- Two of these hang a 1.5 kg radio remote from the operator's belt, and are its feet when it is put down.
- Datum: the centre of the remote's lower guard rail, a plastic tube of 28 mm outside diameter. The rail has two screw pilots for 2.9 mm screws underneath, 10 mm apart along it.
- The floor is about 40 mm below the rail's centre; the remote leans back by 5 degrees.
- The remote's body lies from 34 to about 106 behind the rail's centre, so the feet must reach well back.
- The belt's hook needs an 8 mm eye at the front.
- Load: a jerk of 150 N on one eye.
- 240 a year, on dusty sites.

Eye, saddle and foot in one piece suit sintered PA12, which needs no mould for 240 a year.

1. The saddle is half a ring, 3 mm thick, so it goes onto the closed rail from below. Two screws hold it through a flat pad under the rail.
2. The foot is 98 mm long from front to back, most of it behind the rail, under the remote's body. Its underside is cut at 5 degrees, so that it stands flat while the remote leans.
3. It is 48 mm wide below the rail and narrows toward the floor, to 25 at the front.
4. Walls are 3 mm, and the foot's sloping sides just over 3. That is why its front is 25 mm wide at the floor: at 18 mm, round the same hollow, the sides would thin toward the floor, to 1.9 mm at the rear and 0.5 at the front, which is too thin to sinter soundly. A narrower hollow would be in the driver's way; this one is 18 mm wide at the floor below the two screws. The hollow is open to the floor and the rear, so powder falls out.
5. The eye goes through the front wall, thickened by a 15 mm boss to 6 mm. Beside the hole 2 x 3.5 x 6 = 42 mm² carry 150 N, or under 4 MPa.

CAD program (CadQuery, mm):

```python
"""Belt lug. A saddle on the guard rail, which the remote also stands on; it is hollow toward the floor.
x runs along the rail, y up and z to the front; the rail's centre is at y = -83, z = 34."""

import math
import cadquery as cq

CLEAR = {3: 3.4, 4: 4.5, 5: 5.5, 6: 6.6, 8: 9, 10: 11, 12: 13.5}
SIDES = (-1, 1)  # left, right
REMOTE_TILT = 5
RAIL_D = 28
RAIL_BOTTOM = -83
RAIL_Z = 34
SHELL_WALL = 3
LUG_HALF = 24
LUG_BOTTOM = -124
LUG_Z = (-56, 42)
LUG_TOE, LUG_NECK, LUG_STEPS, LUG_BAND, LUG_SEAM, LUG_EYE = 12.5, 18, (14, 24, 28), 3, -104, (-115, 15, 8)
LUG_SCREW_X = 5
LUG_PAD = 5


def lug_plan(inset):
    """The foot's outline, or its hollow's, whose toe is set in further so that the sloping sides don't thin toward the floor."""
    half, neck, (hip, shoulder, collar) = LUG_HALF - inset, LUG_NECK - inset, [LUG_BOTTOM + step for step in LUG_STEPS]
    right = [(LUG_TOE - 2.2 * inset, LUG_BOTTOM - inset), (half, hip + inset / 2), (half, shoulder - inset / 2), (neck, collar - inset)]
    left = [(-x, y) for x, y in reversed(right)]
    return cq.Workplane("XY", origin=(0, 0, LUG_Z[0])).polyline(right + left).close()


def floor_y(z):
    """The height of the tilted floor at this z."""
    return LUG_BOTTOM + (LUG_Z[1] - z) * math.tan(math.radians(REMOTE_TILT))


band, (eye, boss, hole) = RAIL_D / 2 + LUG_BAND, LUG_EYE
seat = RAIL_BOTTOM - band
rail = cq.Workplane("YZ", origin=(0, RAIL_BOTTOM, RAIL_Z))

saddle = (
    cq.Workplane("XY", origin=(0, LUG_SEAM, RAIL_Z))
    .box(2 * LUG_NECK, RAIL_BOTTOM - LUG_SEAM, RAIL_D, centered=(True, False, True))
    .union(rail.circle(band).extrude(LUG_NECK, both=True))
)
pad = cq.Workplane("XY", origin=(0, seat, RAIL_Z)).box(2 * LUG_NECK, band, 2 * LUG_PAD, centered=(True, False, True))
screws = (
    cq.Workplane("XZ", origin=(0, seat, RAIL_Z))
    .pushPoints([(s * LUG_SCREW_X, 0) for s in SIDES])
    .circle(CLEAR[3] / 2)
    .extrude(-band)
)
eye_boss = cq.Workplane("XY", origin=(0, eye, LUG_Z[1])).circle(boss / 2).extrude(LUG_BAND)
eye_hole = cq.Workplane("XY", origin=(0, eye, LUG_Z[1] - SHELL_WALL)).circle(hole / 2).extrude(SHELL_WALL + LUG_BAND)

# the space between the tilted floor and the rail's centre
back, front = LUG_Z[0] - 10, RAIL_Z + band + 10
space = (
    cq.Workplane("YZ")
    .polyline([(floor_y(back), back), (RAIL_BOTTOM, back), (RAIL_BOTTOM, front), (floor_y(front), front)])
    .close()
    .extrude(2 * LUG_HALF, both=True)
)

lug = (
    lug_plan(0)
    .extrude(LUG_Z[1] - LUG_Z[0])
    .union(saddle)
    .cut(lug_plan(SHELL_WALL).extrude(LUG_Z[1] - LUG_Z[0] - SHELL_WALL))
    .union(pad)
    .cut(rail.circle(RAIL_D / 2).extrude(LUG_HALF, both=True))
    .cut(screws)
    .union(eye_boss)
    .cut(eye_hole)
    .intersect(space)
)

result = lug
```
